- Protects an aluminium slot wall from the steel fingers of a gripper that swing against it, 180 cycles a minute.
- Datum: the slot's floor, midway between the finger pins. X runs along the wall, Z up.
- Wall: flat, 60 mm long, 19.5 mm high. The facing wall is 18.8 mm away and needs the same protection.
- Two fixed 5 mm pins cross the wall at X ±21, Z 9.5.
- The fingers are 18 mm wide and share the slot's width with both protectors.
- It must stand by itself before the pins go in. The floor has 5 mm holes, 4 mm deep, at X ±13, 9.4 mm from the wall.
- The fingers pass 1.2 mm above the floor.
- Side thrust up to 10 N from the fingers, and up to about 150 N from the ends of the drive's rollers when one finger stalls; greased, indoors.
- 6,000 a year.

There is 0.8 mm to share between two protectors and the fingers' play. Hard 301 strip, 0.3 mm thick, leaves 0.2 mm of play in all. It is stamped and bent from one piece.

The sheet is 59.6 x 19 mm, so it covers the wall without standing out of the slot. Its pin holes are 5.3 mm, which leaves the pins to locate in the wall and not in the thin sheet. They lie at half height.

A foot 3.5 mm wide runs along the floor and ends in a 3 mm lug that drops into one of the holes. This holds the shim upright until the pins are in. At 0.3 mm thick, the foot stays well under the passing fingers. Notches 1 mm wide on both sides of the foot keep the bend from tearing the sheet. The burr side faces the wall, away from the fingers.

Turned half round, the same shim fits the facing wall.

CAD program (OpenSCAD, mm):

```openscad
// Wear shim, drawn about the middle of its sheet: X along the wall, Y up, Z away from the wall.
//
// The slot's floor is at y = -9.5. The burr side, z = 0, lies against the wall.
// PIVOT_Z and FLOOR_Z are heights above the gripper's base; only their difference counts here.

$fn = 96;
eps = 0.01;

PIVOT_X = 21;
PIVOT_Z = 58;
SLOT_W = 18.8;  // the width is H9
FLOOR_Z = 48.5;
LUG_X = 13;
SHIM_W = 59.6;  // it stands on the slot's floor
SHIM_H = 19;
SHIM_T = 0.3;
SHIM_R = 1.2;
SHIM_HOLE = 5.3;
FOOT_W = 3.5;  // a foot keeps the shim upright until the pins are in
FOOT_BEND_R = 1.2;
LUG_Y = 1.6;  // the foot's end turns down into its hole, so far past the middle
LUG_L = 3;
LUG_R = 0.8;
NOTCH_W = 1;  // bend reliefs beside the foot
NOTCH_H = 2.4;

floor_y = -SHIM_H / 2;
reach = SLOT_W / 2 + LUG_Y;
t = SHIM_T;
inside = FOOT_BEND_R;
outside = FOOT_BEND_R + t;

function arc(centre, r, from, to, steps = 24) =
    [for (i = [0:steps])
        let (a = from + (to - from) * i / steps)
        centre + r * [cos(a), sin(a)]];

module shim_holes() {
    for (side = [1, -1])
        translate([side * PIVOT_X, PIVOT_Z - FLOOR_Z - SHIM_H / 2])
            circle(d = SHIM_HOLE);
}

module notch() {
    hull()
        for (side = [1, -1])
            translate([0, side * (NOTCH_H - NOTCH_W / 2)])
                circle(d = NOTCH_W);
}

module sheet() {
    linear_extrude(t)
        difference() {
            offset(r = SHIM_R)
                square([SHIM_W - 2 * SHIM_R, SHIM_H - 2 * SHIM_R], center = true);
            shim_holes();
            translate([LUG_X, floor_y]) {
                square([FOOT_W, 2 * outside], center = true);
                for (side = [1, -1])
                    translate([side * (FOOT_W + NOTCH_W) / 2, 0])
                        notch();
            }
        }
}

// Side view of the foot: y to the right, z up
module foot_profile() {
    foot_bend = [floor_y + outside, outside];
    lug_bend = [floor_y - inside, reach - outside];
    under = concat(
        [[floor_y + NOTCH_H, 0]],
        arc(foot_bend, outside, 270, 180),
        arc(lug_bend, inside, 0, 90),
        [[floor_y - LUG_L, reach - t]]
    );
    over = concat(
        [[floor_y - LUG_L, reach]],
        arc(lug_bend, outside, 90, 0),
        arc(foot_bend, inside, 180, 270),
        [[floor_y + NOTCH_H, t]]
    );
    polygon(concat(under, over));
}

// Front view of the foot, with the lug's rounded end
module foot_outline() {
    hull() {
        for (side = [1, -1])
            translate([side * (FOOT_W / 2 - LUG_R), floor_y - LUG_L + LUG_R])
                circle(LUG_R);
        translate([-FOOT_W / 2, floor_y])
            square([FOOT_W, NOTCH_H + eps]);
    }
}

// Foot along the slot's floor, and its lug
module foot() {
    intersection() {
        rotate([90, 0, 90])
            linear_extrude(FOOT_W + 2 * eps, center = true)
                foot_profile();
        translate([0, 0, -eps])
            linear_extrude(reach + 2 * eps)
                foot_outline();
    }
}

union() {
    sheet();
    translate([LUG_X, 0, 0])
        foot();
}
```
